In a motorized valve's gear train, one gear must carry torque between two neighbours and slide 6.5 mm down with its spindle, so that the valve can be turned by hand. Heights count from the spindle's 10 mm collar, on which the gear rests around a 4.95 mm steel pin: a 13-tooth pinion (module 0.8, shift +0.3, centres 29.2 mm, heights -2 to 6 mm) drives it at 60:13, and it drives a 60-tooth steel wheel (module 1, shift -0.3, centres 36.5 mm, heights 6 to 11 mm) at 60:13, which it must leave when lowered while staying in the driving pinion. A push button's foot waits at 11.3 mm; the gear runs greased at 195 rpm and -20 to 50 °C, carries 443 mNm at the motor's current limit, and 3,000 are needed a year.

Two sets of teeth must turn as one and slide together, so I mould them in one piece. Acetal slides well on the steel pin, and the load is small: 443 / 6.5 = 68 N on the pinion's teeth.

The 60-tooth wheel is 5 mm wide. The 13-tooth pinion above it is 6 mm long: 1 mm keeps the wheel clear of the steel wheel overhead, and 5 mm meshes. Lowered 6.5 mm, the pinion ends 1.5 mm below the steel wheel. The moulded wheel still overlaps its driving pinion by 0.5 mm, so these teeth need not find each other again.

A 3 mm deep recess from below leaves a 2 mm web. The rim under the teeth is about 2.3 mm and the hub 1.9 mm, so the sections cool at similar rates and the wheel stays round.

The bore is 5.15 mm at its narrowest and opens by 0.6° both ways, so that two core pins can draw.

The model, in CadQuery:

```python
"""Release gear. The top of the spindle's collar, on which it rests, lies at z = 27."""

from math import acos, cos, degrees, pi, radians, sin, tan
import cadquery as cq

GAP = 42
PINION_TEETH, WHEEL_TEETH, SHIFT, BACKLASH = 13, 60, 0.3, 0.08
MODULES = (2, 1.25, 1, 1, 0.8, 0.6)
WHEEL_Z = ((5, 16.5), (18, 26), (27, 32), (33, 38), (27, 32), (33, 37))
PINION_Z = ((4, 18), (17, 27), (26, 33), (32, 38), (25, 33), (32, 38.5))
PIN_D = 5


def polar(r, angle):
    return r * cos(radians(angle)), r * sin(radians(angle))


def tip_diameter(stage, teeth):
    return MODULES[stage] * (teeth + 2 + 2 * (SHIFT if teeth == PINION_TEETH else -SHIFT))


def gear_prism(stage, teeth, z0, z1):
    """Involute teeth of 20 degrees, the first one on +x."""
    m, angle, shift = MODULES[stage], radians(20), SHIFT if teeth == PINION_TEETH else -SHIFT
    base, tip = m * teeth / 2 * cos(angle), tip_diameter(stage, teeth) / 2
    root = tip - 2.25 * m
    start = max(base, root)
    mid = (start + tip) / 2

    def flank(r, side, middle):
        roll = acos(min(base / r, 1))
        half = (pi / 2 + 2 * shift * tan(angle) - BACKLASH / m) / teeth + tan(angle) - angle - tan(roll) + roll
        return polar(r, middle + side * degrees(half))

    pitch = 360 / teeth
    outline = cq.Workplane("XY", origin=(0, 0, z0)).moveTo(*flank(root, -1, 0))
    for i in range(teeth):
        middle = i * pitch
        if start > root:
            outline = outline.lineTo(*flank(start, -1, middle))
        outline = (
            outline.threePointArc(flank(mid, -1, middle), flank(tip, -1, middle))
            .threePointArc(polar(tip, middle), flank(tip, 1, middle))
            .threePointArc(flank(mid, 1, middle), flank(start, 1, middle))
        )
        if start > root:
            outline = outline.lineTo(*flank(root, 1, middle))
        # root arc to the next tooth
        outline = outline.threePointArc(
            polar(root, middle + pitch / 2), flank(root, -1, (i + 1) % teeth * pitch)
        )
    return outline.close().extrude(z1 - z0)


stage = 4

z0, z1 = WHEEL_Z[stage]

# recess between the hub and the rim
recess = (
    cq.Workplane("XY", origin=(0, 0, z0))
    .circle((MODULES[stage] * WHEEL_TEETH - 7) / 2)
    .circle(9 / 2)
    .extrude(z1 - 2 - z0)
)

# pin hole, narrowest at z0 + 2 and widening both ways
waist_r, waist_z = (PIN_D + 0.15) / 2, z0 + 2
slope = tan(radians(0.6))
pin_hole = (
    cq.Workplane("XZ")
    .polyline([
        (0, 0),
        (waist_r + waist_z * slope, 0),
        (waist_r, waist_z),
        (waist_r + (GAP - waist_z) * slope, GAP),
        (0, GAP),
    ])
    .close()
    .revolve(360, (0, 0, 0), (0, 1, 0))
)

result = (
    gear_prism(stage, WHEEL_TEETH, z0, z1)
    .cut(recess)
    .union(gear_prism(stage - 1, PINION_TEETH, *PINION_Z[stage - 1]))
    .cut(pin_hole)
)
```
